Two of these carry water from the hub of a spinning spray rotor out to its nozzles, so we need 16,000 a year for 8,000 machines.

Take the rotor axis as datum, with the arm leaving it level. The hub has a socket 9.6 mm across, from 7 mm (its floor) to 12.7 mm out. The nozzle block has a 9.6 mm socket 8 mm deep; its floor is centred 103.6 mm out, 9.5 mm up and 2.0 mm forward (the way the rotor turns, anticlockwise from above). Its axis rises outward at 20° to the arm's line, in a plane that leans 12° forward about that line. This aims the jet, and lets its recoil turn the rotor.

Water is at 250 bar and up to 60 °C, as much as 650 l/h through each arm. At 3,000 rpm the block and nozzle, 55 g together, pull outward with 0.6 kN, centred 7 mm up. The jet pushes back with up to 40 N. Both joints must be permanent and tight, and the two arms of a rotor must balance.

A bent tube does this with no joint between the sockets. I take seamless stainless 304, 9.525 mm outside with a 1.6 mm wall, which leaves a 6.3 mm bore. In the 9.6 mm sockets it has 0.075 mm of clearance on diameter, right for silver brazing.

At 250 bar the hoop stress at the bore is 64 MPa, and about 74 MPa if bending thins the outer wall to 1.34 mm. Along the tube, 0.79 kN from pressure and 0.8 kN from rotation (arm included) over 39.8 mm² give 40 MPa; the pull's 7 mm offset, or the recoil at rest, adds about 60 MPa at the hub.

One bend of 20° at 25 mm radius aims the outer end. Both arms are brazed in with this bend leaning 12° forward. The straight legs are 65.5 and 24 mm; 8 mm of the outer one goes into the nozzle block, which leaves 16 mm clear of the bend. Both arms are sawn to one length and bent alike, for balance.

The part in CadQuery (millimetres):

```python
"""Rotor arm, with x outward from the rotor axis.

The bend is drawn upright; in the rotor it leans 12 degrees forward about x.
"""

import math

import cadquery as cq

ARM_D = 9.525
ARM_WALL = 1.6
ARM_FROM = 7
ARM_LEGS, ARM_BEND_R = (65.5, 24), 25
JET_SPREAD = 20


def arm_path():
    """The arm rises toward its end, which leans the nozzle outward."""
    spread = math.radians(JET_SPREAD)
    return (
        cq.Workplane("XZ")
        .moveTo(ARM_FROM, 0)
        .hLine(ARM_LEGS[0])
        .tangentArcPoint(
            (ARM_BEND_R * math.sin(spread), ARM_BEND_R * (1 - math.cos(spread)))
        )
        .polarLine(ARM_LEGS[1], JET_SPREAD)
        .wire()
    )


result = (
    cq.Workplane("YZ", origin=(ARM_FROM, 0, 0))
    .circle(ARM_D / 2)
    .circle(ARM_D / 2 - ARM_WALL)
    .sweep(arm_path())
)
```
